Hot crumbs fall through windows in the floor of a toaster and must be caught and carried out by hand. Measured from the stop at the inner end, the windows reach from 3 to 262 mm and 37.5 mm to either side of the middle. The part slides on two runners, 30 mm either side, between rails 90.6 mm apart, with 10.5 mm from the runners to the ceiling. Two heater feet hang through the ceiling to 8 mm above the runners, on the middle line, 72.5 and 192.5 mm from the stop. A spring nose, 9 mm wide, hangs to 7.7 mm above the runners, 12 mm from the stop and 45 mm to one side; it should click in when the part is home. The spring's two rivet heads hang to 9.3 mm above the runners, 33 and 39 mm from the stop and also 45 mm to that side. A handle with two 2.6 mm pegs, 294.5 mm from the stop and 36 mm either side, covers everything beyond 289 mm, and a finger reaches up into it from below. The yearly need is 200,000.

Stainless 430 takes hot crumbs and washing, and a sheet of 0.4 mm keeps the part light. It is bent up in a progressive die and deburred, to take the sharpness off edges that hands touch.

- The tray is 90 mm wide, which leaves 0.3 mm a side between the rails and covers the windows with 7 mm to spare each side.
- The end wall is 7 mm high and passes 1 mm below the heater feet.
- Side walls are 9 mm high, 1.5 mm below the ceiling but only 0.3 mm below the rivet heads. They lift the spring nose by 1.3 mm as the tray slides.
- One wall has a V notch 1.5 mm deep at 12 mm for the nose, and its inner end is bevelled as a lead-in.
- The walls stop at 288.5 mm, short of the handle.
- The peg holes are 2.85 mm, to allow for scatter in the moulded pegs.
- A cut-out 44 mm wide in the outer edge lets the finger through.

The model, in CadQuery:

```python
"""Crumb tray.

The stop is at x = 122 and the handle lies toward -x; z = 0 is the top of the runners.
The spring nose is on the -y side.
"""

import cadquery as cq

GRIP_PEG_D = 2.6
PEG_PLAY = 0.25
TRAY_X = (-176, 122)
TRAY_Y = 45
TRAY_H = 9
TRAY_T = 0.4
GRIP_BACK, GRIP_PEGS, TRAY_NOTCH_X = -167, [(-172.5, y) for y in (-36, 36)], 110
SCOOP_W = 44


def rounded_box(x, width, z, edges, r):
    """A box between two x and two z values, centred on y, with some edges rounded."""
    return (
        cq.Workplane("XY", origin=(x[0], 0, z[0]))
        .box(x[1] - x[0], width, z[1] - z[0], centered=(False, True, False))
        .edges(edges)
        .fillet(r)
    )


t, (near, far) = TRAY_T, TRAY_X
start = GRIP_BACK + 0.5

# floor with the end wall bent up
end_bend = "|Y and >X and <Z"
floor = rounded_box((near, far), 2 * TRAY_Y - 4, (0, TRAY_H - 2), end_bend, 2 * t).cut(
    rounded_box((near, far - t), 2 * TRAY_Y - 4, (t, TRAY_H - 2), end_bend, t)
)

# floor with both side walls bent up
side_bends = "|X and <Z"
walls = rounded_box((start, far - 2), 2 * TRAY_Y, (0, TRAY_H), side_bends, 2 * t).cut(
    rounded_box((start, far - 2), 2 * (TRAY_Y - t), (t, TRAY_H), side_bends, t)
)

tray = floor.union(walls)

# notch and lead-in for the detent
for x in (TRAY_NOTCH_X, far - 2):
    notch = (
        cq.Workplane("XZ")
        .polyline([(x - 2.7, TRAY_H), (x, TRAY_H - 1.5), (x + 2.7, TRAY_H)])
        .close()
        .extrude(TRAY_Y)
    )
    tray = tray.cut(notch)

pegs = cq.Workplane("XY").pushPoints(GRIP_PEGS).circle((GRIP_PEG_D + PEG_PLAY) / 2).extrude(t)
tray = tray.cut(pegs)

# lets a finger into the grip
scoop = (
    cq.Workplane("XY")
    .center(GRIP_BACK - 11.8, 0)
    .rect(20, SCOOP_W)
    .extrude(t)
    .edges("|Z")
    .fillet(3)
)
result = tray.cut(scoop)
```
